Middle section of a model-car servo's three-part housing; it carries the drive. Heights are from the housing's base, y from mid-length towards the lead, in mm.
- Fits a 30.5 x 15 opening. Seams at 2.5 and 19; the upper one takes a 0.55 x 0.95 ring seal. At the lower one the bottom cover brings a like seal, which needs a flat rim, and a 1.5 lip that enters this part.
- Four 1.6 screws pass through, on 11.2 x 26.7.
- From below: motor 12 x 12, y -6.55, face at 14.7, boss 4.0, two 1.3 holes at x ±3.75, pinion up to 16.7. Potentiometer 9 square, y 7.5, collar 3.6. Control board 11.7 x 12.6 x 0.8, y 6.3, underside at 4.9 on posts of the bottom cover; keep it from lifting.
- From above: 1.0 pins at y -0.4 and -6.7. Their gears, 10.5 and 10.6 across, start at 15.7 and 17.45 and bear at 16.3 and 18.25, inside recesses 4.2 and 6.6 across.
- Output journal 3.6 x 3, y 7.5, thrust at 19.4, 30 N sideways.
- Stop the output's lug (2 wide, radius 4.5, underside 19.7) at ±90° against 51 N.
- Grommet neck in the end wall: 5.4 wide, top at 5.8.
- IP67; 100,000 a year.

Motor and gears come in from opposite sides, so the part is a tube with a 0.8 mm deck across it. I mould it in PA6-GF30, cored from both ends, with the screw holes cored half from each side.

The second pin stands almost over the motor's axis. A bridge carries it, with its underside at 16.85 mm, 0.15 mm above the pinion, and it is open towards the first gear.

One 3.64 mm bore serves as the output's lower bearing and the potentiometer's pilot, which keeps the two in line. Ribs tie that hub to the walls, and two of them are the end stops. A 4.02 mm pilot and two pegs place the motor.

At the upper seam a 1.5 mm lip locates the top case. The seal groove beside it is 0.7 mm deep, which squeezes the ring by 26%. It leaves an outer rim only 0.4 mm thick. The grommet's slot is 0.15 mm smaller than its neck on each side. It cuts 5.1 mm out of the lower rim, so the flat rim that the cover's seal needs is broken there. The neck fills the gap and stands 0.15 mm proud, but water could still pass at the two corners where slot and seal meet. The grommet must be bedded in sealant that fills them, or the housing misses IP67.

The part in CadQuery (millimetres):

```python
"""Middle case."""

import math
import cadquery as cq

LENGTH, WIDTH, CORNER_R = 30, 14.5, 1
LOWER_SEAM = 2.5
UPPER_SEAM = 19
DRAFT = 0.5
MIDDLE_PROUD = 0.1  # the middle case stands out at its lower, wider end
BAY_W, BAY_L, BAY_CORNER, BAY_R = 12.3, 27.8, 3.85, 1.5  # eight-sided room, inboard of the screws
WALL, RIB_T = 1.1, 0.9
LEAD_IN, LEAD_IN_ANGLE, RIB_LEAD_IN, SMALL_LEAD_IN = 0.3, 30, 0.5, 0.15
LIP_T, LIP_PLAY, LIP_H = 0.85, 0.05, 1.5  # each lip pilots over 1.2, and has entered by 0.9 when the seal first touches
SEAL_GROOVE_W = 0.7
SEAL_GROOVE_DEPTH = 0.7
DECK_UNDER = 14.7
DECK_Z = 15.5
DECK_RIB_Z = 17.2
SCREW_X, SCREW_Y = 11.2, 26.7
SCREW_CLEAR_D = 1.7
FIRST_TIP_D, SECOND_TIP_D = 10.5, 10.6
OUTPUT_Y = 7.5
OUTPUT_CENTRES, PIN_CENTRES, MOTOR_CENTRES = 7.9, 6.3, 6.15
CENTRE_PIN_Y = OUTPUT_Y - OUTPUT_CENTRES
SECOND_PIN_Y, MOTOR_Y = CENTRE_PIN_Y - PIN_CENTRES, CENTRE_PIN_Y - MOTOR_CENTRES
GEAR_CLEAR = 0.2
CENTRE_PIN_Z = 15.1
SECOND_PIN_Z = 17.1
PIN_SEAT_D = 1
PIN_BOSS_D = 2.4
FIRST_Z = 15.7
FIRST_RECESS = 0.6
SECOND_Z = 17.45
SECOND_RECESS = 0.8
BRIDGE_D, BRIDGE_UNDER, BRIDGE_Z = 5.7, 16.85, 17.7  # carries the second pin over the motor pinion
HUB_D, HUB_BORE, HUB_Z = 5.3, 3.64, 19.4  # the lower bearing, which also takes the thrust
LUG_W = 2
STOP_X, STOP_T, STOP_Z = 2.85, 1.3, 21.2
MOTOR_D = 12
MOTOR_PILOT_D = 4.02
MOTOR_PLAY = 0.05
PEG_X, PEG_D, PEG_H = 3.75, 1.2, 0.8  # two pegs under the deck clock the can by the holes in its face
POT_W = 9
BOARD_T = 0.8
BOARD_Z = 4.9
LEDGE_YS = (4.8, 9.2)
LEDGE_GAP = 0.2
LEDGE_Z = BOARD_Z + BOARD_T + LEDGE_GAP
LEAD_Z = 4.2
NECK_W, NECK_TOP, NECK_R, NECK_TAPER, NECK_SQUEEZE = 5.4, 5.8, 0.9, 15, 0.15
PEGS = [(k * PEG_X, MOTOR_Y) for k in (-1, 1)]
SCREWS = [(i * SCREW_X / 2, j * SCREW_Y / 2) for i, j in ((-1, -1), (1, 1), (1, -1), (-1, 1))]


def plan(grow=0):
    """Outline of the case."""
    return cq.Sketch().rect(WIDTH + 2 * grow, LENGTH + 2 * grow).vertices().fillet(CORNER_R + grow).reset()


def bay(grow=0):
    """Outline of the room in the case, which the lips and seals follow."""
    return (
        cq.Sketch()
        .rect(BAY_W + 2 * grow, BAY_L + 2 * grow)
        .vertices()
        .chamfer(BAY_CORNER + grow * (2 - math.sqrt(2)))
        .reset()
        .vertices()
        .fillet(BAY_R + grow)
        .reset()
    )


def drafted(outline, z, height, angle=DRAFT):
    """An outline at z extruded up, or down if height is negative; its sides lean in by angle, or out if that is negative."""
    return cq.Workplane("XY", origin=(0, 0, z)).placeSketch(outline).extrude(height, taper=angle)


def flared(z, d, height, y=0, x=0):
    """A round of diameter d at z that widens by the draft as it runs up, or down if height is negative."""
    h = abs(height)
    end = d / 2 + h * math.tan(math.radians(DRAFT))
    cone = cq.Solid.makeCone(d / 2, end, h, cq.Vector(x, y, z), cq.Vector(0, 0, math.copysign(1, height)))
    return cq.Workplane(obj=cone)


def deck_block(z, w, l, y):
    """A block on the deck, w by l at its top z, with drafted sides."""
    h = z - DECK_Z
    spread = 2 * h * math.tan(math.radians(DRAFT))
    return cq.Workplane("XY", origin=(0, y, DECK_Z)).rect(w + spread, l + spread).extrude(h, taper=DRAFT)


def bore(z, d, top, y):
    return cq.Workplane("XY", origin=(0, y, z)).circle(d / 2).extrude(top - z)


def lead_in(z, d, way, y=0, x=0):
    """The cone that opens the mouth of a hole of diameter d, which runs up (way 1) or down (way -1) from z."""
    mouth = d / 2 + LEAD_IN * math.tan(math.radians(LEAD_IN_ANGLE))
    return cq.Workplane(obj=cq.Solid.makeCone(mouth, d / 2, LEAD_IN, cq.Vector(x, y, z), cq.Vector(0, 0, way)))


def neck(less=0, bottom=LOWER_SEAM - NECK_SQUEEZE):
    """End view of the grommet's neck, or less its squeeze, of the slot that holds it. Its taper above the lead guides it in."""
    side, top = NECK_W / 2 - less, NECK_TOP - less
    narrow = side - (top - LEAD_Z) * math.tan(math.radians(NECK_TAPER))
    points = [(-side, bottom), (side, bottom), (side, LEAD_Z), (narrow, top), (-narrow, top), (-side, LEAD_Z), (-side, bottom)]
    return cq.Sketch().polygon(points).vertices(">Y").fillet(NECK_R - less).reset()


def middle_room():
    """Motor pocket and board bay under the deck, with partition, ribs and pegs left standing."""
    room = drafted(bay(), LOWER_SEAM, DECK_UNDER - LOWER_SEAM)
    partition_t = RIB_T + SMALL_LEAD_IN
    partition = (
        cq.Workplane("XY", origin=(0, MOTOR_Y + MOTOR_D / 2 + MOTOR_PLAY + partition_t / 2, DECK_UNDER))
        .rect(WIDTH, partition_t)
        .extrude(LEDGE_Z - DECK_UNDER, taper=DRAFT)
        .faces("<Z")
        .edges("<Y")
        .chamfer(LEAD_IN)
    )
    room = room.cut(partition)
    # Four ribs clock the potentiometer; their ends stop the board from lifting off its posts
    inner, outer = POT_W / 2 + MOTOR_PLAY, WIDTH / 2
    ribs = (
        cq.Workplane("XY", origin=(0, 0, DECK_UNDER))
        .pushPoints([(k * (inner + outer) / 2, y) for k in (-1, 1) for y in LEDGE_YS])
        .rect(outer - inner, WALL)
        .extrude(LEDGE_Z - DECK_UNDER, taper=DRAFT)
        .faces("<Z")
        .edges("|Y")
        .filter(lambda e: abs(e.Center().x) < (inner + outer) / 2)
        .chamfer(RIB_LEAD_IN)
    )
    room = room.cut(ribs)
    for x, y in PEGS:
        peg = (
            cq.Workplane("XZ", origin=(x, y, DECK_UNDER))
            .polyline([
                (0, 0),
                (PEG_D / 2, 0),
                (PEG_D / 2, LEAD_IN - PEG_H),
                (PEG_D / 2 - SMALL_LEAD_IN, -PEG_H),
                (0, -PEG_H),
            ])
            .close()
            .revolve(360, (0, 0, 0), (0, 1, 0))
        )
        room = room.cut(peg)
    return room


lip_top = UPPER_SEAM + LIP_H
case = drafted(plan(MIDDLE_PROUD), LOWER_SEAM, UPPER_SEAM - LOWER_SEAM)

# Seal groove, lip for the top case, and the gear well inside it
seal_groove = drafted(bay(SEAL_GROOVE_W - LIP_PLAY), UPPER_SEAM, -SEAL_GROOVE_DEPTH).cut(
    drafted(bay(-LIP_PLAY), UPPER_SEAM, -SEAL_GROOVE_DEPTH, -DRAFT)
)
lip = drafted(bay(-LIP_PLAY), UPPER_SEAM, LIP_H).faces(">Z").edges().chamfer(LEAD_IN)
first_well = flared(DECK_Z, FIRST_TIP_D + 2 * GEAR_CLEAR, STOP_Z - DECK_Z, CENTRE_PIN_Y)
second_floor = SECOND_Z - LEAD_IN
second_well = flared(second_floor, SECOND_TIP_D + 2 * GEAR_CLEAR, STOP_Z - second_floor, SECOND_PIN_Y)
case = (
    case.cut(seal_groove)
    .union(lip)
    .cut(drafted(bay(-LIP_T), lip_top, DECK_Z - lip_top))
    .cut(first_well)
    .cut(second_well)
)

# Output hub, tied to the end wall by a rib and to the side walls by the two stops
hub = flared(HUB_Z, HUB_D, DECK_Z - HUB_Z, OUTPUT_Y).cut(first_well)
deck_rib = deck_block(DECK_RIB_Z, RIB_T, BAY_L / 2 - OUTPUT_Y, (BAY_L / 2 + OUTPUT_Y) / 2)
stops = deck_block(STOP_Z, BAY_W - LIP_T - LEAD_IN, STOP_T, OUTPUT_Y - LUG_W / 2 - STOP_T / 2).cut(
    cq.Workplane("XY", origin=(0, OUTPUT_Y, HUB_Z - LEAD_IN)).box(2 * STOP_X, LENGTH, STOP_Z, centered=(True, True, False))
)
case = case.union(hub).union(deck_rib).union(stops)

# Bridge over the motor pinion, open toward the first gear
bridge = (
    flared(BRIDGE_Z, BRIDGE_D, DECK_Z - BRIDGE_Z, MOTOR_Y)
    .union(flared(SECOND_Z + SECOND_RECESS, PIN_BOSS_D, BRIDGE_Z - SECOND_Z - SECOND_RECESS, SECOND_PIN_Y))
    .cut(first_well)
)
case = case.union(bridge).union(flared(FIRST_Z + FIRST_RECESS, PIN_BOSS_D, DECK_Z - FIRST_Z - FIRST_RECESS, CENTRE_PIN_Y))

slot = cq.Workplane("XZ", origin=(0, BAY_L / 2 - WALL, 0)).placeSketch(neck(NECK_SQUEEZE, 0)).extrude(-LENGTH / 2)
case = case.cut(middle_room()).cut(slot)

# Pilot for the motor; one bore is the output's bearing and the potentiometer's pilot; seats for the pins
case = (
    case.cut(bore(DECK_UNDER, MOTOR_PILOT_D, BRIDGE_UNDER, MOTOR_Y))
    .cut(bore(DECK_UNDER, HUB_BORE, HUB_Z, OUTPUT_Y))
    .cut(lead_in(DECK_UNDER, MOTOR_PILOT_D, 1, MOTOR_Y))
    .cut(lead_in(DECK_UNDER, HUB_BORE, 1, OUTPUT_Y))
    .cut(lead_in(HUB_Z, HUB_BORE, -1, OUTPUT_Y))
)
for y, floor, mouth in (
    (CENTRE_PIN_Y, CENTRE_PIN_Z, FIRST_Z + FIRST_RECESS),
    (SECOND_PIN_Y, SECOND_PIN_Z, SECOND_Z + SECOND_RECESS),
):
    case = case.cut(bore(floor, PIN_SEAT_D, mouth, y)).cut(lead_in(mouth, PIN_SEAT_D, -1, y))

# Screw holes, cored from both ends
half = (UPPER_SEAM - LOWER_SEAM) / 2
for x, y in SCREWS:
    for way in (half, -half):
        case = case.cut(flared(LOWER_SEAM + half, SCREW_CLEAR_D, way, y, x))
# Their rims are the smallest arcs in the lower seam
case = case.faces("<Z").edges(cq.selectors.RadiusNthSelector(0)).chamfer(LEAD_IN)

result = case
```
